Inside an optical module a fibre ferrule sits on the pegs of a lens block. Something must keep the two pressed together with about 3 N, through handling and from 0 to 80 °C, and go on by hand from above.

Take the board's top as z=0 and the module's rear tip as y=0 (mm). The lens block's rear face is at y=20, in a seat 7.1 wide; its top is at z=3.4. The ferrule's back is at y=32, 7.0 wide, its top at z=3.45. A fibre ribbon, 3.1 × 0.3, leaves that back at z=1.95 and may bow upward; do not touch it.

The housing's roof is at z=3.95, and at the ferrule there is 7.3 of width. Quantity: 200,000 a year.

Between the parts' tops and the roof there is only 0.5 mm, which rules out coil springs. A bent strip fits: 301 spring steel, 0.2 thick and 6.8 wide, blanked and then formed on a multi-slide with its bends across the grain.

Its back lies at z=3.65 to 3.85, clear of the parts and 0.1 under the roof, so it cannot climb off. The path's two top corners stand 1.0 mm beyond the stack, so the bend in front clears the ferrule's top edge by 0.03 mm; at 0.8 mm its inside would cut 0.05 mm into that edge. Two legs reach down and press near z=1.45. Free, each stands about 0.15 mm inside the 12 mm stack. That spreads the clip by 0.30 mm in all. Per newton the back gives 0.078 mm and the legs 0.024 mm (E = 190 GPa), so I estimate 0.30 / 0.102, or about 3 N, still to be tested. This is why `CLIP_BITE` is only 0.19: at 0.25, with the top corners at 0.8, the clip would press with 0.43 / 0.095 = 4.5 N, half as much again as the 3 N wanted. The leg tips flare outward, so the clip spreads itself when pushed down.

The front end is forked, with a gap of 3.8 round the 3.1 ribbon. That leaves two tines of 1.5, the weakest section: 3 N x 2.3 mm / 0.02 mm³ = 345 MPa, which spring-hard strip bears. The inside bend radius is 0.8, four thicknesses.

The part in CadQuery (millimetres):

```python
"""Ferrule clip."""

import cadquery as cq

SHORT_FERRULE_L = 4.0
LENS_Y = (20.0, 28.0)
CLIP_T, CLIP_R, CLIP_W, CLIP_FORK = 0.2, 0.8, 6.8, 3.8
CLIP_BITE = 0.19  # presses with about 3 N
CLIP_Y = (LENS_Y[0], LENS_Y[1] + SHORT_FERRULE_L)
CLIP_FORK_Y = CLIP_Y[1] - 2
CLIP_LEG = [(0.3, 0.6), (-CLIP_BITE, 1.45), (1.0, 3.75)]  # outward and up, from lead-in to back
CLIP_PATH = [(CLIP_Y[0] - out, z) for out, z in CLIP_LEG] + [(CLIP_Y[1] + out, z) for out, z in CLIP_LEG[::-1]]


def bent(path, thickness, radius, width):
    """Strip that follows a centre line in the YZ plane, with that inside radius at each corner."""
    points = [cq.Vector(0, y, z) for y, z in path]
    directions = [(b - a).normalized() for a, b in zip(points, points[1:])]
    normals = [cq.Vector(1, 0, 0).cross(d) for d in directions]
    # half the thickness to the left of the path, mitred at the corners
    mitres = [
        (m + n) * (thickness / 2 / (1 + m.dot(n)))
        for m, n in zip(normals[:1] + normals, normals + normals[-1:])
    ]
    left = [p + m for p, m in zip(points, mitres)]
    right = [p - m for p, m in zip(points, mitres)]

    strip = (
        cq.Workplane("YZ")
        .workplane(offset=-width / 2)
        .polyline([(p.y, p.z) for p in left + right[::-1]])
        .close()
        .extrude(width)
    )
    for i in range(1, len(points) - 1):
        turns_left = directions[i - 1].cross(directions[i]).x > 0
        inner, outer = (left[i], right[i]) if turns_left else (right[i], left[i])
        for corner, r in ((inner, radius), (outer, radius + thickness)):
            strip = strip.edges("|X").edges(cq.selectors.NearestToPointSelector(corner.toTuple())).fillet(r)
    return strip


fork = (
    cq.Workplane("XY", origin=(0, CLIP_FORK_Y, 0))
    .box(CLIP_FORK, CLIP_Y[1] + 3 - CLIP_FORK_Y, 5, centered=(True, False, False))
    .edges("|Z")
    .fillet(0.5)
)

result = bent(CLIP_PATH, CLIP_T, CLIP_R, CLIP_W).cut(fork)
```
